- Two hollow arms, 100 wide and 50 high with 10 mm corner radii, stick out 400 mm from a vehicle frame and carry a 100 kg switchgear cabinet on four mounts. Their inner faces are 700 mm apart.
- Needed: a member between their free front ends, so that the arms move together and do not twist singly.
- Load: the front mounts carry half the cabinet. If it all came on one arm, 245 N would have to cross to the other.
- Room: cables pass below, up to 1 mm above the arms' underside. The cabinet begins 70 mm behind the arms' front ends.
- The frame is welded and then painted; indoor use.
- 120 a year.

A length of square tube sawn to 700 mm is the plainest answer, in S355 like the arms it is welded to. Section 40 x 40 x 3 is ample: 245 N over half the length gives 86 N m, or 18 MPa. A closed tube also resists twist, which a flat bar would not.

It lies flush with the arms' front ends, well clear of the cabinet, and its underside sits 8 mm above theirs, which leaves the cables their way. The price is at the top edge: there the tube meets the arms' rounded corners, and the weld has to bridge up to 4 mm.

Both ends are welded shut. A 6 mm hole in the front face, 15 mm from one end, lets the heated air out while the last seam is closed.

The part in FreeCAD (millimetres):

```python
"""Arm tie. Welded shut at both ends; its hole lets the hot air out."""

import FreeCAD as App
import Part
from FreeCAD import Vector

ARM_X = 400
ARM_W = 100
TIE_BAR, TIE_WALL, TIE_VENT, TIE_VENT_X = 40, 3, 6, 335


def rounded_bar(length, width, height, radius):
    """A bar along x, centred on the origin, with its long edges rounded."""
    bar = Part.makeBox(length, width, height, Vector(-length / 2, -width / 2, -height / 2))
    return bar.makeFillet(radius, [e for e in bar.Edges if e.BoundBox.XLength > length / 2])


def tube_section(length, width, height, wall):
    """EN 10219 hollow section."""
    outside = rounded_bar(length, width, height, 2 * wall)
    inside = rounded_bar(length, width - 2 * wall, height - 2 * wall, wall)
    return outside.cut(inside)


tie = tube_section(2 * (ARM_X - ARM_W / 2), TIE_BAR, TIE_BAR, TIE_WALL)
vent = Part.makeCylinder(TIE_VENT / 2, TIE_WALL, Vector(TIE_VENT_X, -TIE_BAR / 2, 0), Vector(0, 1, 0))
tie = tie.cut(vent)

result = tie
Part.show(result)
```
